A robot's tool shaft is turned by a spline nut, and the nut by a toothed belt. This pulley goes on the nut's upper end.

Take the nut's end face as zero, up positive. The nut is Ø36 there, with four M4 threads, 11 mm deep, on a 30 mm circle. A Ø20 shaft slides through the middle. The belt is GT3, 3 mm pitch, 15 mm wide and 282 mm long, and runs from -1 to +14 mm. It comes from a 20-tooth pulley 75.1 mm away, which guides both its edges; the stage must reduce 3.2:1. The housing round it is bored Ø66, the nut's bearing ends at -15 mm, and the next part above starts at +25 mm.

Peak torque is 10 N m, at up to 333 rpm. We build 1,200 a year.

3.2 times 20 gives 64 teeth, Ø60.4 over the tips. With the belt on it the radius is 31.4 mm, inside the 33 mm of the housing. I turn it from toothed aluminium stock in 6061, so no teeth have to be cut.

The pulley is 18 mm high, from -3 to +15 mm, which covers the belt with 2 mm to spare below and 1 mm above. It has no flanges: the small pulley guides the belt, which can then be dropped on from above.

A 3 mm deep recess fits over the Ø36 end of the nut and centres the pulley. Four M4 screws go through a 7 mm web; at 10 N m each takes 10 / 0.015 / 4 = 167 N by friction. Above the web a Ø50 dish sinks their heads below the rim and saves weight. The Ø22 hole clears the shaft by 1 mm all round.

The model, in build123d:

```python
"""Spline nut pulley. z = 0 is its lower face, 3 mm below the nut's end face; up is positive."""

import functools
import math
from types import SimpleNamespace
from build123d import *

CLEAR = {3: 3.4, 4: 4.5, 5: 5.5, 6: 6.6, 8: 9}
LEAD_IN = 0.5
SPLINE_NUT = SimpleNamespace(length=59, seat=36, circle=30, face=22, ring=(-22, 7))
BELT_PITCH = 3
PITCH_LINE = 0.38
TOOTH_H = 1.14
TOOTH_TIP_R = 0.85
FLANK_SHIFT = 0.61
LAND_R = 0.25
GROOVE_PLAY = 0.03
LIFT_BELT = SimpleNamespace(large=54, small=44, length=399, width=12)
ROLL_BELT = SimpleNamespace(large=64, small=20, length=282, width=15)
FIRST_BELT = SimpleNamespace(large=72, small=20, length=357, width=9)
BELT_PLAY = 2
PULLEY_RECESS = 3
PULLEY_WEB = 7
PULLEY_BORE = 22
PULLEY_DISH = 50


def polar(radius, degrees):
    return Vector(radius * math.cos(math.radians(degrees)), radius * math.sin(math.radians(degrees)))


def bolt_circle(d, count, start=0):
    return [tuple(polar(d / 2, start + 360 * k / count))[:2] for k in range(count)]


def pitch_r(teeth):
    return teeth * BELT_PITCH / (2 * math.pi)


def tip_r(teeth):
    return round(pitch_r(teeth) - PITCH_LINE, 2)


PINION_H, FIRST_H, LIFT_H = (belt.width + BELT_PLAY for belt in (ROLL_BELT, FIRST_BELT, LIFT_BELT))
SPLINE_PULLEY_H = PINION_H + 1


def broken(*points):
    """A half section (r, z); a third number chamfers that corner."""
    cut = []
    for before, point, after in zip(points[-1:] + points[:-1], points, points[1:] + points[:1]):
        here = Vector(*point[:2])
        ways = [(Vector(*other[:2]) - here).normalized() * point[2] for other in (before, after)] if len(point) > 2 else [Vector()]
        cut += [tuple(here + way)[:2] for way in ways]
    return cut


def section(points):
    with BuildSketch(Plane.XZ) as half:
        Polygon(*points, align=None)
    return half.sketch


def belt_tooth(play=0):
    """The tooth stands on x = 0 and points along -x: a round tip between two arcs struck from its root line."""
    tip, hub = Vector(TOOTH_TIP_R - TOOTH_H, 0), Vector(0, -FLANK_SHIFT)
    flank_r = TOOTH_TIP_R + (tip - hub).length + play
    with BuildSketch() as tooth:
        with BuildLine():
            joint, root = hub + (tip - hub).normalized() * flank_r, hub + polar(flank_r, 85)
            RadiusArc(joint, root, flank_r)
            RadiusArc((root.X, -root.Y), (joint.X, -joint.Y), flank_r)
            ThreePointArc(joint, (-TOOTH_H - play, 0), (joint.X, -joint.Y))
            Line(root, (root.X, -root.Y))
        make_face()
    return tooth.face()


@functools.cache
def pulley_stock(teeth):
    """The section of the toothed aluminium bar from which a pulley is turned."""
    with BuildSketch() as stock:
        Circle(tip_r(teeth))
        with PolarLocations(tip_r(teeth), teeth):
            add(belt_tooth(GROOVE_PLAY), mode=Mode.SUBTRACT)
        fillet(stock.vertices().filter_by(lambda v: Vector(v).length > tip_r(teeth) - 0.01), LAND_R)
    return stock.face()


def rim(teeth):
    """A radius just outside the teeth."""
    return tip_r(teeth) + 1


SPLINE_PULLEY_PROFILE = broken((SPLINE_NUT.seat / 2, 0, LEAD_IN), (rim(ROLL_BELT.large), 0), (rim(ROLL_BELT.large), SPLINE_PULLEY_H), (PULLEY_DISH / 2, SPLINE_PULLEY_H, LEAD_IN),
                               (PULLEY_DISH / 2, PULLEY_RECESS + PULLEY_WEB), (PULLEY_BORE / 2, PULLEY_RECESS + PULLEY_WEB), (PULLEY_BORE / 2, PULLEY_RECESS), (SPLINE_NUT.seat / 2, PULLEY_RECESS))
profile = SPLINE_PULLEY_PROFILE
teeth = ROLL_BELT.large
height = SPLINE_PULLEY_H
nut = SPLINE_NUT

with BuildPart() as pulley:
    extrude(pulley_stock(teeth), height, dir=(0, 0, 1))
    revolve(section(profile), Axis.Z, mode=Mode.INTERSECT)
    with Locations(*bolt_circle(nut.circle, 4)):
        Hole(CLEAR[4] / 2)

result = pulley.part
```
